- Closes an unused wire exit in the side of a circuit breaker's plastic case, so that nothing can reach the live parts behind it.
- Datum: middle of the opening's sill.
- Opening in the base: 18 mm wide at the top, 17.8 mm at the sill, 9 mm high and open upward.
- Groove behind the opening: 21.6 mm wide and 1.6 mm deep at the top, 21.4 x 1.4 mm at the sill. The case's outer face lies 1.3 mm in front of it.
- The cover's edge comes down on the top, 9 mm above the sill.
- It carries no working load. It sits in a dry cabinet, outside the arc chambers, but must insulate and resist flame.
- Two in each breaker: 200,000 a year.

Nothing loads this piece, so it only has to fill the hole, insulate and not feed a fire. Flame-retardant glass-filled nylon does that. It would melt near an arc, but the blank sits outside the arc chambers. Injection moulding suits 200,000 a year.

A flange 21 x 8.9 x 1.3 mm drops into the groove from above. It overlaps the 18 mm opening by 1.5 mm a side, so the blank cannot be pushed in or pulled out. The height leaves 0.1 mm under the cover, which then locks it in place.

In front of the flange stands a face 17.4 mm wide and 1.4 mm thick, which brings the blank level with the case's side. It clears the opening by 0.2 to 0.3 mm a side. The face starts 1.3 mm above the sill and has a notch 7 x 1.9 mm in its lower edge; the flange closes the hole behind both. The gate is hidden on the flange.

CAD program (FreeCAD, mm):

```python
"""Side blank, drawn lying on its back: the origin is mid-width on the sill, at the flange's front; +Y is up and +Z points out of the case."""

import FreeCAD as App
import Part
from FreeCAD import Vector
import math

BLANK_W = 18
BLANK_H = 9


def oblong(x0, x1, y0, y1, r=0):
    return [(x0, y0, r), (x1, y0, r), (x1, y1, r), (x0, y1, r)]


def sketch(corners, z=0):
    """Face at height z from (x, y[, r]) corners; rounded corners must be square."""
    points = [Vector(c[0], c[1], z) for c in corners]
    edges = []
    ends = []
    for i, (x, y, *r) in enumerate(corners):
        p = points[i]
        if any(r):
            u = (points[i - 1] - p).normalize()
            v = (points[(i + 1) % len(points)] - p).normalize()
            start, end = p + u * r[0], p + v * r[0]
            middle = p + (u + v) * (r[0] * (1 - math.sqrt(0.5)))
            arc = Part.Arc(start, middle, end).toShape()
            ends.append((start, end, arc))
        else:
            ends.append((p, p, None))
    for i, (start, end, arc) in enumerate(ends):
        if arc:
            edges.append(arc)
        edges.append(Part.LineSegment(end, ends[(i + 1) % len(ends)][0]).toShape())
    return Part.Face(Part.Wire(edges))


w, h = BLANK_W / 2 - 0.3, BLANK_H - 0.1
base = sketch(oblong(-w - 1.8, w + 1.8, 0, h, 0.5), -1.3).extrude(Vector(0, 0, 1.3))
top = sketch([(-w, 1.3, 1), (-3.5, 1.3), (-3.5, 3.2, 1), (3.5, 3.2, 1), (3.5, 1.3), (w, 1.3, 1), (w, h), (-w, h)]).extrude(Vector(0, 0, 1.4))

result = base.fuse(top).removeSplitter()
Part.show(result)
```
